Each contact of a three-pin M8 sensor plug is one of these. With the plug's tip as zero, the contact is 1 mm across and may start at 1.5 mm; the open shroud ends at a floor at 7.5 mm, and solid nylon, moulded round the contact, runs from there to 16 mm. Neighbouring contacts stand 2.4 mm apart, centre to centre. Behind the nylon a wire core, 0.6 mm across its insulation, is stripped and soldered on, with room up to 24 mm, where the cable's jacket begins. It carries 0.1 A at 24 V, must not shift when the plug is pushed in or pulled out, and has to keep a clean contact for years. That makes 120,000 a year.

At 120,000 a year a pin headed from brass wire wastes almost no metal and needs no lathe. C260 is ductile enough for it.

The pin runs from 1.5 to 18.5 mm. Smooth wire could slide in the nylon, so a collar 1.4 mm across and 0.6 mm long locks it both ways. It lies at 9 mm, buried 1.5 mm behind the floor. Between two neighbouring collars 2.4 − 1.4 = 1 mm of nylon remains as insulation.

The rear end stands 2.5 mm out of the nylon, which leaves room for the iron. It is formed as a cup, 0.6 mm across and 1.6 mm deep, that holds the core while it is soldered. Only the bare strands go in: under insulation 0.1 mm thick they are 0.6 − 2 × 0.1 = 0.4 mm across, which leaves (0.6 − 0.4) / 2 = 0.1 mm all round for solder. The tip is chamfered to find its socket. Gold over nickel keeps the contact clean, since a 24 V signal at low current won't burn through tarnish.

The part in CadQuery (millimetres):

```python
"""Plug pin."""

import cadquery as cq

EDGE = 0.4
CORE_D = 0.6
PIN_D = 1
PIN_FROM = 1.5
PIN_TO = 18.5
PIN_COLLAR_D = 1.4
PIN_COLLAR_AT = 9
PIN_COLLAR_L = 0.6
CUP_L = 1.6


def half_section(*corners, plane="XZ"):
    """The profile to revolve, from its corners as (diameter, length)."""
    return cq.Workplane(plane).polyline([(d / 2, z) for d, z in corners]).close()


cup = True

pin = half_section(
    (0, PIN_FROM), (PIN_D / 2, PIN_FROM), (PIN_D, PIN_FROM + EDGE), (PIN_D, PIN_COLLAR_AT), (PIN_COLLAR_D, PIN_COLLAR_AT),
    (PIN_COLLAR_D, PIN_COLLAR_AT + PIN_COLLAR_L), (PIN_D, PIN_COLLAR_AT + PIN_COLLAR_L), (PIN_D, PIN_TO), (0, PIN_TO),
).revolve(360, (0, 0, 0), (0, 1, 0))
if cup:
    pin = pin.faces(">Z").workplane(origin=(0, 0, PIN_TO)).hole(CORE_D, CUP_L)

result = pin
```
